The middle panel of a drone's wing has carbon strips, 6 mm wide and 4 mm thick, along its upper and lower skins, and this part joins them into a beam. The skins are 45.9 mm apart there, and the panel's end ribs leave 1,258 mm between them. From the middle, 3 mm ribs cross at ±56.5, 165, 243, 321, 399, 477 and 555 mm, each notched from above to half its height. Metal ribs of 3.04 mm cross at ±81.5 and ±579.5 mm and may be notched only 12 mm deep, because they carry fuselage and rotor booms. The part is lowered on to the standing ribs. In a 3 g gust about 640 N of shear arrives on each side of the fuselage. One serves each aircraft, 60 a year.

The strips take the bending, so this piece only has to carry shear and keep them apart. A plywood strip does that at little weight, and a laser cuts its outline, slots and holes in one pass. At 6 mm it is as thick as the strips are wide, which gives a full glue face. Its height is 37.7 mm, what the two strips and the glue leave.

All slots open downward, 3.3 mm wide, so that the web drops over the ribs and spaces them. Fourteen reach half height. The four at the metal ribs go deeper and leave only 7.8 mm of web; there I rely on the bonded metal rib to take the shear, as that is where the load leaves the beam.

Thirteen holes of 18.3 mm lighten the bays longer than 50 mm. They lie at mid-height and leave 9.7 mm of wood above and below.

The part in CadQuery (millimetres):

```python
"""Centre spar web."""

import cadquery as cq
from math import hypot, sqrt

SIDES = (-1, 1)  # left, right
BOND = 0.06  # glue line
THIN_PLY = 3
THICK_PLY = 6
SEAT_Y = 70
WING_FOIL = ((-100, 0), (-30, 0), (-20, 0), (-10, 0.45), (-5, 1.1), (-2.5, 1.8), (-1, 2.5), (0, 4.2), (1, 6.2), (2.5, 7.8), (5, 9.5), (10, 11.5),
             (20, 13.5), (30, 14), (40, 13.7), (50, 12.6), (60, 11), (70, 8.8), (80, 6.3), (90, 3.4), (100, 0))
WING_Z = 429  # underside
SKIN = 1
CORE_Z = WING_Z + SKIN
ROOT_Y, ROOT_LE, ROOT_CHORD = 635, 18, 330
TIP_Y, TIP_LE, TIP_CHORD = 1700, 84, 173
SPAR_AT, CAP_W, CAP_T = 0.3, 6, 4  # share of the chord
NOTCH_PLAY = 0.3
HARDPOINT = (16, 20)
BOOM_Y = 568
HARD_RIB_T, HARD_RIB_NOTCH = 3.04, 12  # the ribs beside the hardpoints carry fuselage and booms, and are 6061
HARD_RIB_Y = tuple(y + (HARDPOINT[1] + HARD_RIB_T) / 2 for y in (SEAT_Y, BOOM_Y))
CENTRE_RIB_Y = (56.5, 165, 243, 321, 399, 477, 555)
SPIGOT = 16


def blend(rows, x):
    """The other columns of rows at x, on a curve through them that never overshoots."""
    xs = [r[0] for r in rows]
    k = min(max(sum(v <= x for v in xs) - 1, 0), len(rows) - 2)
    h = xs[k + 1] - xs[k]
    t = (x - xs[k]) / h

    def rate(j, i):
        p, q = [(rows[m + 1][i] - rows[m][i]) / (xs[m + 1] - xs[m]) for m in (max(j - 1, 0), min(j, len(rows) - 2))]
        return 2 * p * q / (p + q) if p * q > 0 else 0

    return [(1 + 2 * t) * (1 - t) ** 2 * rows[k][i] + t * (1 - t) ** 2 * h * rate(k, i) + t * t * (3 - 2 * t) * rows[k + 1][i]
            + t * t * (t - 1) * h * rate(k + 1, i) for i in range(1, len(rows[0]))]


def foil_point(foil, chord, share, grow=0, thickness=1):
    """x and z on the inner face of a skin, at a share of the chord (negative below); grow moves it outward."""
    rows = [(sqrt(abs(u) / 100) * (1 if u > 0 else -1), h / 100) for u, h in foil]
    at = lambda s: (s * s * chord, blend(rows, s)[0] * chord * thickness)
    s = sqrt(abs(share)) * (1 if share > 0 else -1)
    (x, z), (x0, z0), (x1, z1) = at(s), at(max(s - 0.002, -1)), at(min(s + 0.002, 1))
    run = hypot(x1 - x0, z1 - z0)
    return x - grow * (z1 - z0) / run, z + grow * (x1 - x0) / run


def station(y):
    """The leading edge's x and the chord, inside the skin."""
    t = max(abs(y) - ROOT_Y, 0) / (TIP_Y - ROOT_Y)
    return ROOT_LE + SKIN + t * (TIP_LE - ROOT_LE), ROOT_CHORD - 2 * SKIN + t * (TIP_CHORD - ROOT_CHORD)


def wing_point(y, share, grow=0):
    nose, chord = station(y)
    x, z = foil_point(WING_FOIL, chord, share, grow)
    return cq.Vector(nose + x, y, CORE_Z + z)


SPAR_ROOT, SPAR_TIP = wing_point(ROOT_Y + THICK_PLY + BOND, -SPAR_AT), wing_point(TIP_Y - SPIGOT - 1, -SPAR_AT)


def spar_web(length, heights, ribs, holes, hard_ribs=()):
    """The shear web between the caps, along x from 0, the wing's inner floor at z = 0; slotted from below for the ribs."""
    depth = lambda x: heights[0] + (heights[1] - heights[0]) * x / length
    web = (
        cq.Workplane("XZ", origin=(0, CAP_W / 2, 0))
        .polyline([(0, CAP_T + BOND), (length, CAP_T + BOND), (length, heights[1] - CAP_T - BOND), (0, heights[0] - CAP_T - BOND)])
        .close()
        .extrude(CAP_W)
    )
    openings = cq.Workplane("XZ", origin=(0, CAP_W / 2, 0))
    for x, top in [(x, depth(x) / 2) for x in ribs] + [(x, depth(x) - HARD_RIB_NOTCH + BOND) for x in hard_ribs]:
        openings = openings.moveTo(x, 0).rect(THIN_PLY + NOTCH_PLAY, 2 * (top + BOND))
    for x in holes:
        openings = openings.moveTo(x, depth(x) / 2).circle(depth(x) / 5)
    return web.cut(openings.extrude(CAP_W))


CENTRE_SPAR_L = 2 * (ROOT_Y - THICK_PLY - BOND)
SPAR_HEIGHTS = [wing_point(p.y, SPAR_AT).z - CORE_Z - BOND for p in (cq.Vector(), SPAR_ROOT, SPAR_TIP)]


def between(ys):
    """The middles of the bays that are long enough for a lightening hole."""
    return [(a + b) / 2 for a, b in zip(sorted(ys), sorted(ys)[1:]) if b - a > 50]


ribs, hard_ribs = ([CENTRE_SPAR_L / 2 + side * y for y in ys for side in SIDES] for ys in (CENTRE_RIB_Y, HARD_RIB_Y))

result = spar_web(CENTRE_SPAR_L, SPAR_HEIGHTS[:1] * 2, ribs, between(ribs + hard_ribs), hard_ribs)
```
